Under each motor of a spray drone hangs a nozzle on a tube. Please design the piece that joins tube to motor cover and lets the liquid in.

Measure down from the cover's underside, along the tube's axis. The cover is 2.2 mm of plastic with a keyhole: 12.8 mm round with flats 9.2 mm apart, which aims the nozzle. Above it lies a 20 mm washer for an M5 screw, and the plastic must not carry that screw's clamping force. The tube is 18 mm outside and 15 mm inside, and runs from 31 to 125 mm. It has a 10 mm hole at 47 mm on the inboard side, for a hose elbow with an R1/8 stud 7.5 mm long, and a 3.4 mm hole at 39 mm, a quarter turn round, for an M3 screw.

Liquid arrives at up to 0.5 MPa and goes down the tube. The nozzle gets knocked in handling. Farm chemicals; 1,600 a year.

One piece has to be bracket, key and pipe fitting. It is turned from 6061 bar, with the key's flats and the cross holes milled and drilled after, and anodised against the spray.

The key is 12 mm round with flats 9 mm apart, and as tall as the cover is thick. The washer therefore lands on metal, and the M5 screw can be tight without crushing the plastic. Below the cover a 27 mm flange spreads knocks from the nozzle, and the body tapers to 20 mm where the tube begins.

A 14.75 mm spigot reaches 26 mm into the tube, with room for adhesive, and an M3 thread in it backs up the bond. The elbow screws into the spigot through the tube's hole, so its thread seals in solid metal. Its port meets a 6 mm bore that opens downward only; above it no passage leads on to the M5 thread, so no liquid can rise into the motor.

CAD program (CadQuery, mm):

```python
"""Stalk foot."""

import cadquery as cq

BOND_PLAY = 0.25  # on the diameter or width of a bonded seat
COVER_WALL = 2.2
STALK_D = 18
STALK_BORE = 15
FOOT_L = 31
SPIGOT_END = 57
STALK_SCREW_DEPTH = 39
PORT_DEPTH = 47
KEY_D = 12
KEY_FLATS = 9


def section(points):
    """The half section (radius, height) of a round piece."""
    return cq.Workplane("XZ").polyline(points).close()


SPIGOT_R = (STALK_BORE - BOND_PLAY) / 2
FOOT_OUTSIDE = [(13.5, 0), (13.5, -2), (11.5, -10), (10, -FOOT_L), (SPIGOT_R, -FOOT_L), (SPIGOT_R, 0.5 - SPIGOT_END), (SPIGOT_R - 0.5, -SPIGOT_END)]
FOOT_BORE, FOOT_BORE_END, FOOT_THREAD, SPIGOT_THREAD = 6, 45, 8, 7
PORT_D = 9.73

stalk_key = (
    cq.Workplane("XY")
    .circle(KEY_D / 2)
    .extrude(COVER_WALL)
    .intersect(cq.Workplane("XY").rect(2 * KEY_D, KEY_FLATS).extrude(COVER_WALL))
)
key_hole = (
    cq.Workplane("XY", origin=(0, 0, COVER_WALL))
    .circle(5 / 2)
    .extrude(-(COVER_WALL + FOOT_THREAD))
)
elbow_port = (
    cq.Workplane("YZ", origin=(-STALK_D / 2, 0, -PORT_DEPTH))
    .circle(PORT_D / 2)
    .extrude(STALK_D / 2)
)
stalk_screw_hole = (
    cq.Workplane("XZ", origin=(0, -STALK_D / 2, -STALK_SCREW_DEPTH))
    .circle(3 / 2)
    .extrude(-(STALK_D / 2 - SPIGOT_R + SPIGOT_THREAD))
)

inside = [(FOOT_BORE / 2, -SPIGOT_END), (FOOT_BORE / 2, -FOOT_BORE_END), (0, -FOOT_BORE_END), (0, 0)]
foot = (
    section(FOOT_OUTSIDE + inside)
    .revolve(360, (0, 0), (0, 1))
    .union(stalk_key)
    .cut(key_hole)
    .cut(elbow_port)
    .cut(stalk_screw_hole)
)

result = foot
```
